Open sachets hang as a strip and pass under five filling points. Suction pulls each front lip forward just before the first point; this part must then keep the mouths open past all five.

Datum: x along the travel from the first filling point, y forward from the strip's plane, z from the underside of a 4 mm stainless guide plate.
- Filling points at x 0, 140, 280, 420 and 560; each pocket spans 35 mm either side
- The suction head's face ends at x -67, with the lip at y 9.3
- Guide plate: its edge is at y 9 beside the filling points, and at y 2 before and between them; this part hangs under it
- Front lip's top edge at z -3 while it hangs flat; side seams, which join front and back, reach up to z -27
- Granules and film touch it; 300 a year

The lip is free only above the seams, so a thin rail can run inside it. A 1.5 mm strip of 304 hangs 19 mm below the guide plate and clears the seams by 8. Beside a seam the lip needs 13 of its 24 free mm to come round the rail's lower edge, so 11 mm of it stand in front of the rail.

The nose starts at x -65, just after the suction lets go. Its front face is at y 3.5, between the strip's back and the lip drawn out to 9.3. From there it slants outward at 12 degrees, with a single bend at x -32. The straight rail follows, with its front at y 10.5 and its back flush with the plate's edge, so it takes no room from the falling granules. It ends at x 597, past the last pocket.

The nose's lower corner has an 8 mm radius, so film slides on instead of catching. Laser cutting and one bend make it; after welding it is passivated.

CAD program (CadQuery, mm):

```python
"""Plough. Welded under the guide plate. Its nose runs in behind the front lip that the suction head has drawn out. The side seams stop below it,
so it runs on inside the lip as a rail, and holds every mouth open past all five filling points.
Here x runs against the travel and y runs backward: the brief's x is 1163 - x, its y is 265 - y, and z is the same."""

import math
import cadquery as cq

SHEET = 1.5
PLOUGH_NOSE = (1228, 261.5)
PLOUGH_END = 566
PLOUGH_ANGLE = 12
PLOUGH_H = 19
LOOP_Y = 365
LOOP_R = 100
EXIT_Y = LOOP_Y - LOOP_R
KEEPER_RELIEF = 9

LIP_RAIL_Y = EXIT_Y - KEEPER_RELIEF - SHEET

(x, y), slant = PLOUGH_NOSE, math.radians(PLOUGH_ANGLE)
knee = x - (y - LIP_RAIL_Y) / math.tan(slant)
inner_knee = knee - SHEET * math.tan(slant / 2)

result = (
    cq.Workplane("XY")
    .workplane(offset=-PLOUGH_H)
    .polyline([
        (PLOUGH_END, LIP_RAIL_Y),
        (knee, LIP_RAIL_Y),
        (x, y),
        (x - SHEET * math.sin(slant), y + SHEET * math.cos(slant)),
        (inner_knee, LIP_RAIL_Y + SHEET),
        (PLOUGH_END, LIP_RAIL_Y + SHEET),
    ])
    .close()
    .extrude(PLOUGH_H)
    .edges("|Z")
    .edges(cq.selectors.NearestToPointSelector((knee, LIP_RAIL_Y, -PLOUGH_H / 2)))
    .fillet(2 * SHEET)
    .edges("|Z")
    .edges(cq.selectors.NearestToPointSelector((inner_knee, LIP_RAIL_Y + SHEET, -PLOUGH_H / 2)))
    .fillet(SHEET)
    .faces(">X")
    .edges("<Z")
    .fillet(8)  # the nose is rounded below
)
```
